Please design the pulley that takes the drive from a small stepper motor to the wheels of a pod conveyor. All distances are from the motor's mounting face.

The shaft is 5 mm in diameter and ends at 24 mm. From 6 mm to its end it has a flat, 2 mm off the axis. The motor is screwed to the outside of a rail, whose inner face is at 10 mm. The pulley has to stay between that face and 29 mm, and within 26 mm diameter.

It drives endless round belts of 3 mm, one at 23 mm and, on one of the conveyors, a second at 15 mm. The wheels carry the belt's centre on a radius of 11 mm and must turn at the motor's speed. Peak torque is 0.4 N·m, in both directions. It runs in a clean room at 20 to 24 °C. We need 200 a year, all alike.

One pulley with two grooves serves both kinds of conveyor. Equal speed fixes the belt's centre at 11 mm radius, so the grooves are round-bottomed, 3.1 mm wide, in a body of 24 mm diameter. Peak pull is 0.4 / 0.011 = 36 N.

The body is 15 mm long and sits from 11.5 to 26.5 mm, which leaves 1.5 mm to the rail. The shaft fills 12.5 mm of its bore.

An M3 set screw on the shaft's flat carries the torque both ways. It goes midway between the grooves, at 19 mm, where the land is 4.9 mm wide. A hub beside the grooves would have too little room on the rail's side and no shaft on the other. The thread runs from the rim to the bore, and a 6 mm screw ends 4 mm below the rim.

It is turned from 6061 bar, then cross-drilled and tapped. At 200 a year a mould wouldn't pay. Anodising gives the grooves a hard, clean surface.

The part in build123d (millimetres):

```python
"""Motor pulley. z runs toward the motor, whose mounting face lies at z = 36."""

from collections import defaultdict
from build123d import *

X, Y, Z = Vector(1, 0, 0), Vector(0, 1, 0), Vector(0, 0, 1)
SHEAVE_D, CORD_R, CORD_D, GROOVE_W = 24, 11, 3, 3.1
GROOVES = (13, 21)
WHEEL_L = 24.5
NEMA_SHAFT_D = 5
PITCH = {3: 0.5, 4: 0.7, 5: 0.8, 6: 1, 8: 1.25, 12: 1.75}
THREADS = defaultdict(list)


def at(x, y, z, way=Z, across=None):
    """A place whose z axis points along way."""
    return Location(Plane((x, y, z), x_dir=across or (Y if abs(way.X) > 0.9 else X), z_dir=way))


def pair(middle, apart):
    return [middle - apart / 2, middle + apart / 2]


def on(bases, places):
    """The places, repeated on each base."""
    return [base * place for base in bases for place in places]


def raised(places, by):
    return on(places, [Pos(0, 0, by)])


CUT = Mode.SUBTRACT
UP = (Align.CENTER, Align.CENTER, Align.MIN)


def span(size):
    """From and to: as given, or a length about 0."""
    return sorted(size) if isinstance(size, (list, tuple)) else pair(0, size)


def rods(d, zs, places=(Pos(),), mode=Mode.ADD):
    """A round boss along the z axis of each place."""
    low, high = span(zs)
    if places:
        with Locations(raised(places, low)):
            Cylinder(d / 2, high - low, align=UP, mode=mode)


def bores(d, zs, places=(Pos(),)):
    rods(d, zs, places, CUT)


def thread(piece, male, d, pitch, zs, place=Pos()):
    """Notes a thread, which is drawn plain."""
    start, end = ((place * Pos(0, 0, z)).position for z in zs)
    THREADS[piece].append({"male": male, "d": d, "pitch": pitch, "from": list(start), "to": list(end)})


def belt_grooves():
    with BuildSketch(Plane.XZ) as section:
        with Locations([(CORD_R + CORD_D / 2, z) for z in GROOVES]):
            SlotCenterToCenter(CORD_D, GROOVE_W)
    revolve(section.sketch, Axis.Z, mode=CUT)


set_screw = at(0, 0, sum(GROOVES) / 2, X)
with BuildPart() as part:
    rods(SHEAVE_D, (sum(GROOVES) - WHEEL_L, WHEEL_L))
    chamfer(part.edges().filter_by(GeomType.CIRCLE), 0.5)
    belt_grooves()
    bores(NEMA_SHAFT_D, (0, WHEEL_L))
    bores(3, (0, SHEAVE_D), [set_screw])
thread("Motor pulley", False, 3, PITCH[3], (SHEAVE_D / 2, NEMA_SHAFT_D / 2), set_screw)

result = part.part
```
